Please design the part that holds the inboard end of a front wheel's axle on a driverless lift truck. Take the axle's centre as datum. The axle is 35 mm, clamped against your part by a 45 mm washer on the inboard face and a collar on the wheel side.

The part joins a steel wall whose front face is 132 mm behind the axle, and the flank of a floor prong that runs forward to +70 mm, between 80 and 30 mm below the axle. There is 16 mm between that flank and the wheel. The floor is 110 mm below the axle.

A sheet cover stands with its inside at +117 mm up to 25 mm above the axle, slopes back to +69 mm at 104 mm up, then rises upright. It needs an M6 fixing from the front, 43 mm below the axle. In a turn the wheel carries 1,700 kg, half of it through your part. We need 40 a year.

Half of 1,700 kg is 8.3 kN. A 12 mm S355 plate fits the 16 mm gap and leaves 4 mm to the wheel. With 0.5 mm lead-ins on both sides and the axle's chamfered end just inside the plate, 9.5 mm of bore bears on the axle: 8,300 / (35 × 9.5) = 25 MPa. The plate is 238 mm high, so as a bracket from the wall it sees only about 10 MPa.

It is laser cut, because the outline has to step back under the cover's slope: upright at the front, sloped, then upright again. The 35 mm seat is bored in line with the opposite support after welding, since welding would pull a finished bore out of line. Three 6.6 mm holes locate the plate in the jig for welding and boring.

The cover's M6 thread goes into the front edge, 14 mm deep, with 3 mm of steel on either side. The outline's cut edges are broken 0.3 mm for hands and paint.

The part in build123d (millimetres):

```python
"""Inner cheek.

x points forward and z up, with z = 0 on the floor and y = 0 in the middle of the plate. The axle's centre is at x = -120, z = 110.
"""

import math
from functools import cache
from build123d import *

SIDES = (-1, 1)  # right, left
PITCH = {3: 0.5, 4: 0.7, 5: 0.8, 6: 1, 8: 1.25, 10: 1.5, 12: 1.75, 16: 2, 20: 2.5}  # ISO 261 coarse
CLEAR = {3: 3.4, 4: 4.5, 5: 5.5, 6: 6.6, 8: 9, 10: 11, 12: 13.5, 16: 17.5, 20: 22}  # ISO 273 medium
LEAD = 1
EDGE_BREAK, PLAIN_HOLE = 0.3, 40  # on the cut edges that a hand meets, but for holes up to this size
HALF = 460
SKIRT = 30
WALL = 3
NOSE_SCREW_Z = 67
FIRE_X = (-264, -252)
PRONG_Y = (222, 322)
AXLE_X = -120
LOAD_D = 220
AXLE_D = 35
INNER_CHEEK_Y = (PRONG_Y[1], 334)
CHEEK_BROWS = {"inner": [(-WALL, 128), (-58, 205), (-58, 270)], "outer": [(-32, 128), (-72, 178), (-222, 270)]}
JIG_HOLES = [(-220, 70), (-220, 220), (-60, 70)]  # in the wheel cheeks, for boring and welding


def span(pair):
    return pair[1] - pair[0]


def facing(point, way, x_dir=None):
    """A place whose z axis points along way."""
    return Location(Plane(point, x_dir=x_dir, z_dir=way))


def outline(corners):
    """A sketch through corners (u, v) or (u, v, radius)."""
    with BuildSketch() as sketch:
        with BuildLine():
            Polyline([c[:2] for c in corners], close=True)
        make_face()
        for corner in corners:
            if len(corner) > 2:
                fillet(sketch.vertices().sort_by_distance((*corner[:2], 0))[0], corner[2])
    return sketch.sketch


def turn(profile, mode=Mode.ADD):
    """Revolves corners (radius, z) about z."""
    revolve(Plane.XZ * outline(profile), Axis.Z, mode=mode)


def seat(places, diameter, depth):
    """Reamed or bored holes with a lead-in, down from each place."""
    with Locations(*places):
        CounterSinkHole(diameter / 2, (diameter + LEAD) / 2, depth, 90)


@cache
def tapped_hole(size, depth):
    core, deep = (size - PITCH[size]) / 2, depth + 3 * PITCH[size]
    with BuildPart() as hole:
        turn([(0, 0), (size / 2, 0), (size / 2, -depth), (core, -depth), (core, -deep), (0, -deep - 0.6 * core)])
    return hole.part


def tap(places, size, depth):
    """Blind tapped holes, down from each place."""
    with Locations(*places):
        add(tapped_hole(size, depth), mode=Mode.SUBTRACT)


AHEAD = (1, 0, 0)


def side_place(s, x, z, y=HALF):
    return facing((x, s * y, z), (0, s, 0), (-s, 0, 0))


def wheel_cheek(brow, bore, thickness):
    with BuildPart() as plate:
        with BuildSketch(Plane.XZ):
            add(outline([(FIRE_X[1], SKIRT + 2), (brow[0][0], SKIRT + 2), *brow, (FIRE_X[1], brow[-1][1])]))
            with Locations(*JIG_HOLES):
                Circle(CLEAR[6] / 2, mode=Mode.SUBTRACT)
        extrude(amount=thickness / 2, both=True)
        seat([side_place(s, AXLE_X, LOAD_D / 2, thickness / 2) for s in SIDES], bore, thickness / 2)
    return plate.part


def inner_cheek_blank():
    """The axle is clamped to it."""
    with BuildPart() as cheek:
        add(wheel_cheek(CHEEK_BROWS["inner"], AXLE_D, span(INNER_CHEEK_Y)))
        tap([facing((-WALL, 0, NOSE_SCREW_Z), AHEAD)], 6, 14)
    return cheek.part


piece = inner_cheek_blank()
thickness = span(INNER_CHEEK_Y)
stays_square = lambda middle: False

across = lambda edge: abs(edge.length - thickness) < 0.01
hole = lambda edge: edge.is_closed and edge.length < math.pi * PLAIN_HOLE
with BuildPart() as part:
    add(piece)
    cuts = part.faces().filter_by(lambda face: any(map(across, face.edges())) and not stays_square(face.center()))
    chamfer(cuts.edges().filter_by(lambda edge: not across(edge) and not hole(edge)), EDGE_BREAK)

result = part.part
```
